- Screen a capacitance converter from the electric fields of the circuit board above it. The converter sits on a small board in a vacuum gauge and reads a change of only about 2.7 pF over the full range.
- Datum: centre of the board's top face, Z up. The board is 27 mm in X, 46 mm in Y and 1.6 mm thick.
- Cover the converter and three live lead ends at (-3, -8.5), (3, -8.5) and (0, 8.5), which stand 2.2 mm high.
- Two M3 pan-head screws at (0, ±18.5), 6 mm long with 5.6 mm heads, hold the board on earthed aluminium. The screen must be earthed.
- A pin header fills X 9.7 to 12.3, Y -10.6 to -0.4. Tracks may run to it across the board's face.
- The board above is at Z 11.5; its pins reach down to Z 10.1.
- Dry, closed housing; no outside load.
- 3,000 a year.

The screen must surround the converter, reach earth and touch nothing live. I make it a hat with a foot at each end, so the two screws that hold the board also clamp and earth it.

Nickel silver conducts and doesn't rust, so it needs no plating. At 3,000 a year, laser cutting and bending avoid a stamping die. With 0.5 mm sheet, the 6 mm screws keep 6 − 0.5 − 1.6 = 3.9 mm in the aluminium.

The hat is 26 mm long and 5 mm high outside. Its roof clears the lead ends by 2.3 mm. The feet are 14 mm wide and reach Y ±22.5, just inside the board's ends, with 3.4 mm holes for the screws.

Two flaps close the long sides. They stop 0.5 mm above the board, clear of any tracks, and their outer faces at X ±8 leave 1.7 mm to the header. Each is 22 mm long and ends 1 mm short of the roof's end bends, so the bends don't run into each other. The corners stay open, and one flat blank makes the whole piece.

The part in build123d (millimetres):

```python
"""Shield. A hat with two side flaps over the capacitance converter"""

from build123d import *

M3_CLEAR = 3.4
PADS = [(0, -10), (0, 27)]
SENSE_Y = (PADS[0][1] + PADS[1][1]) / 2
SHIELD_W, SHIELD_L, SHIELD_H, SHIELD_T, SHIELD_R, SHIELD_FOOT = 14, 26, 5, 0.5, 0.5, 9.5
UP = (Align.CENTER, Align.CENTER, Align.MIN)


def holes(places, d, z0=-150, z1=150):
    """Holes along Z in the piece that is being built; through unless heights are given."""
    with Locations(*[(x, y, z0) for x, y in places]):
        Cylinder(d / 2, z1 - z0, align=UP, mode=Mode.SUBTRACT)


half, foot, outer = SHIELD_L / 2, SHIELD_L / 2 + SHIELD_FOOT, SHIELD_R + SHIELD_T
mid, roof, side = SHIELD_T / 2, SHIELD_H - SHIELD_T / 2, SHIELD_W / 2 + SHIELD_R + SHIELD_T / 2
with BuildPart() as shield:
    with BuildSketch(Plane.YZ):
        with BuildLine():
            FilletPolyline((-foot, mid), (mid - half, mid), (mid - half, roof), (half - mid, roof), (half - mid, mid), (foot, mid), radius=SHIELD_R + mid)
        trace(line_width=SHIELD_T)
    extrude(amount=SHIELD_W / 2, both=True)
    with BuildSketch(Plane.XZ):
        with BuildLine():
            FilletPolyline((-side, SHIELD_T), (-side, roof), (side, roof), (side, SHIELD_T), radius=SHIELD_R + mid)
        trace(line_width=SHIELD_T)
    extrude(amount=half - 2 * outer, both=True)
    holes([(x, y - SENSE_Y) for x, y in PADS], M3_CLEAR)

result = shield.part
```
